- Seats the lift drive's mounting plate on the side beam of a gantry.
- Datum: centre of the plate's bolt pattern, on the beam's outer face.
- Beam: box section with a 5 mm wall. Its face runs from 105 mm below the datum to 195 mm above it, with corners of 10 mm radius, and ends 146 mm to the rear.
- Mounting plate: 20 mm thick, its back 25 mm off the beam. Four M16 x 40 bolts pass through it at ±110 mm along the beam and ±55 mm in height.
- Load: a torque of 8,000 N m in the plane of the plate, when both brakes of the drive close at once.
- Indoors, dry. Two a year.

The beam's 5 mm wall is too thin to hold M16 threads, and nobody can reach a nut inside a closed box. A solid pad solves both and fills the 25 mm gap.

I cut it from 25 mm S235 plate, which welds to the beam without preparation. The four holes are tapped right through. A 40 mm bolt in a 20 mm plate then has 20 mm of thread.

The bolts sit √(110² + 55²) = 123 mm from the centre, so the torque puts 8,000 / (4 x 0.123) = 16.3 kN on each, about 104 MPa of shear in an M16 thread.

The outline is 280 x 190 mm. That leaves 22 mm of steel beside the holes and 32 mm above and below them. The lower edge ends 95 mm below the datum, just where the beam's corner radius begins, so the pad's whole back lies on flat steel. The weld under that edge runs onto the radius: over a 5 mm leg the face falls back 1.3 mm, which leaves a throat of 3.1 mm instead of 3.5 mm. The torque puts 8,000,000 / (2 x 280 x 190) = 75 N on each mm of weld round the pad, or 24 MPa in that throat, so it holds.

The model, in CadQuery:

```python
"""Drive pad, lying on its back: x runs along the beam to the rear, y is height, and z points away from the beam."""

import cadquery as cq

DRIVE_BOLTS, DRIVE_PAD_AT = [(y, z) for y in (-125, 95) for z in (2850, 2960)], (-15, 2905)

w = 280
h = 190
t = 25
points = [(y - DRIVE_PAD_AT[0], z - DRIVE_PAD_AT[1]) for y, z in DRIVE_BOLTS]
d = 16
radius = 4

result = (
    cq.Workplane("XY")
    .rect(w, h)
    .extrude(t)
    .edges("|Z")
    .fillet(radius)
    .faces(">Z")
    .workplane(origin=(0, 0, t))
    .pushPoints(points)
    .hole(d)
)
```
